An exoskeleton's open wrist ring turns in grooved rollers, and this piece holds their four M4 axles on the end of the forearm. From the drive axis, with x pointing away from the ring's centre, the axles stand at (-26.1, ±13.2) inside the toothed arc and (-7.4, ±18.5) outside it, and it must be possible to set the rollers against the arc without play. Heights run down from the forearm sleeve's face, which is 44 mm across, has a 19.96 mm spigot 1.5 mm long and carries a motor with four M3 threads on a 28 mm circle, at 45 degrees to x: the upper rollers' inner rings begin at 6.5 mm, the arc sweeps past at 7.8, and the pinion's 15 mm hub reaches up to 5. The hand pushes with 22 N, 112 mm below the middle of the two roller rows, which are 14.5 mm apart; 12 pieces are needed a year.

The space between sleeve and arc allows a plate 6 mm thick, which leaves 1.8 mm over the moving arc. It is milled from 7075-T6, because the axles stand out from it on one side only and two of them thread straight into it. The hand's push tilts the ring with 22 x 0.112 = 2.5 N m, or 170 N on each roller row.

The two outer axles screw into M4 threads and fix the arc's place. The two inner ones pass through 4.5 mm holes and take nuts, so they can be moved 0.25 mm each way to close the play. Raised pads, 0.5 mm high and 6.6 across, touch only the rollers' inner rings.

A 20 mm bore centres the sleeve's spigot and clears the pinion's hub. The four motor screws sit in 3.2 mm deep counterbores, so that their 3 mm heads stay out of the arc's way. The outline narrows toward both ends round these holes.

The model, in build123d:

```python
"""Ring carriage. Z runs up the drive axis from the middle of the ring's height; the sleeve's face lies at z = 21."""

import math
from collections import namedtuple
from build123d import *

MODULE = 1
ARC_TEETH = 126
PINION_TEETH = 18
RING_OUT = MODULE * (ARC_TEETH + PINION_TEETH) / 2
ARC_R = (54.5, 60.5)
VEE, VEE_Z = 1.2, (-3, 11.5)  # the toothed arc has a V rail below and above the teeth on each side, so that two rows of rollers hold it against tilting
WHEEL_BORE = 4
WHEEL_B = 6
WHEEL_ROOT = 11
WHEEL_ANGLE = 16
CARRIAGE_Z = (15, 21)
SLEEVE_PILOT = 20
GEARMOTOR_PCD = 28
PITCH = {1.6: 0.35, 2: 0.4, 2.5: 0.45, 3: 0.5, 4: 0.7, 5: 0.8, 6: 1, 8: 1.25}  # ISO coarse threads
CLEAR = {1.6: 1.8, 2: 2.4, 2.5: 2.9, 3: 3.4, 4: 4.5, 5: 5.5, 6: 6.6, 8: 9}
X = Vector(1, 0, 0)
Z = Vector(0, 0, 1)
HERE = Location()
CUT = Mode.SUBTRACT


def polar(r, angle, *z):
    return (r * math.cos(math.radians(angle)), r * math.sin(math.radians(angle)), *z)


def circle_of(pcd, z, count=6, start=30):
    return [polar(pcd / 2, start + 360 * k / count, z) for k in range(count)]


def facing(origin, z_dir):
    return Plane(Vector(origin), z_dir=Vector(z_dir)).location


def both_halves(half):
    return [*half, *[(-p[0], *p[1:]) for p in reversed(half)]]


def chamfered(profile):
    """A turned profile of (r, z) points; a third number breaks that corner."""
    out = []
    for before, p, after in zip([profile[-1], *profile], profile, [*profile[1:], profile[0]]):
        steps = [(q, p[2] / math.dist(p[:2], q[:2])) for q in (before, after)] if len(p) > 2 else [(p, 0)]
        out += [(p[0] + (q[0] - p[0]) * t, p[1] + (q[1] - p[1]) * t) for q, t in steps]
    return out


def outline(points):
    """A polygon; a third number rounds that corner."""
    with BuildSketch() as shape:
        Polygon(*[p[:2] for p in points], align=None)
        for p in points:
            if len(p) > 2 and p[2]:
                fillet(shape.vertices().sort_by_distance((*p[:2], 0))[0], p[2])
    return shape.sketch


def raised(sketch, lo, hi, at=HERE, mode=Mode.ADD):
    extrude(at * Pos(0, 0, lo) * sketch, amount=hi - lo, dir=Plane(at).z_dir, mode=mode)


def prism(points, lo, hi, at=HERE, mode=Mode.ADD):
    raised(outline(points), lo, hi, at, mode)


def turned(profile, at=HERE, mode=Mode.ADD):
    revolve(at * Plane.XZ.location * outline(chamfered(profile)), Axis(at.position, Plane(at).z_dir), mode=mode)


def disc(d, lo, hi, at=HERE, mode=Mode.ADD, bore=0):
    turned([(bore / 2, lo), (d / 2, lo), (d / 2, hi), (bore / 2, hi)], at, mode)


Drilling = namedtuple("Drilling", "kind d at along depth")


def holes(kind, d, spots, along, depth):
    """kind: drill, ream or thread go through; flat is a counterbore, sink a blind drilling, tap a blind thread, dowel a blind reamed hole."""
    return [Drilling(kind, d, Vector(spot), along, depth) for spot in spots]


def drilled(piece, *groups):
    """Cuts the holes. The piece keeps their list, and its shape before them, for its programs."""
    every, tools, undrilled = [hole for group in groups for hole in group], [], piece.part
    for kind, d, at, along, depth in every:
        r, tip = d / 2, [(0, depth)]
        if kind == "sink":
            tip = [(0, depth + 0.364 * r)]
        if kind == "dowel":
            tip = [(r - 0.1, depth), (r - 0.1, depth + 0.6), (0, depth + 0.6 + 0.364 * (r - 0.1))]
        if kind == "tap":
            core, deep = (d - PITCH[d]) / 2, depth + 2 * PITCH[d]
            tip = [(core, depth), (core, deep), (0, deep + 0.364 * core)]
        with BuildPart() as tool:
            turned([(0, 0), (r, 0), (r, depth), *tip], facing(at, along))
        tools.append(tool.part)
    add(tools, mode=CUT)
    part = piece.part
    part.holes, part.undrilled = every, undrilled
    return part


CARRIAGE_SEAT = CARRIAGE_Z[0] + 3.2
WHEEL_TOP = VEE_Z[1] + WHEEL_B / 2


def gearmotor_spots(z):
    return circle_of(GEARMOTOR_PCD, z, 4, 45)


def wheel_spots(z):
    """About the forearm's drive axis: two axles inside the arc, which are set against it in wide holes, and two outside."""
    radii = (ARC_R[0] - VEE - WHEEL_ROOT / 2 - 0.04, ARC_R[1] + VEE + WHEEL_ROOT / 2 + 0.04)
    return [Vector(polar(r, a, z)) - X * RING_OUT for r in radii for a in (-WHEEL_ANGLE, WHEEL_ANGLE)]


def make_carriage():
    lo, hi = CARRIAGE_Z
    with BuildPart() as carriage:
        prism([(x, y, r) for y, x, r in both_halves([(18, -32, 5), (25, -6, 8), (19, 21, 14)])], lo, hi)
        for spot in wheel_spots(0):
            disc(WHEEL_BORE + 2.6, WHEEL_TOP, lo, Pos(spot))
        disc(SLEEVE_PILOT, lo, hi, mode=CUT)
        return drilled(carriage, holes("drill", CLEAR[3], gearmotor_spots(lo), Z, hi - lo), holes("flat", 6, gearmotor_spots(lo), Z, CARRIAGE_SEAT - lo),
                       holes("drill", CLEAR[WHEEL_BORE], wheel_spots(WHEEL_TOP)[:2], Z, hi - WHEEL_TOP), holes("thread", WHEEL_BORE, wheel_spots(WHEEL_TOP)[2:], Z, hi - WHEEL_TOP))


result = make_carriage()
```
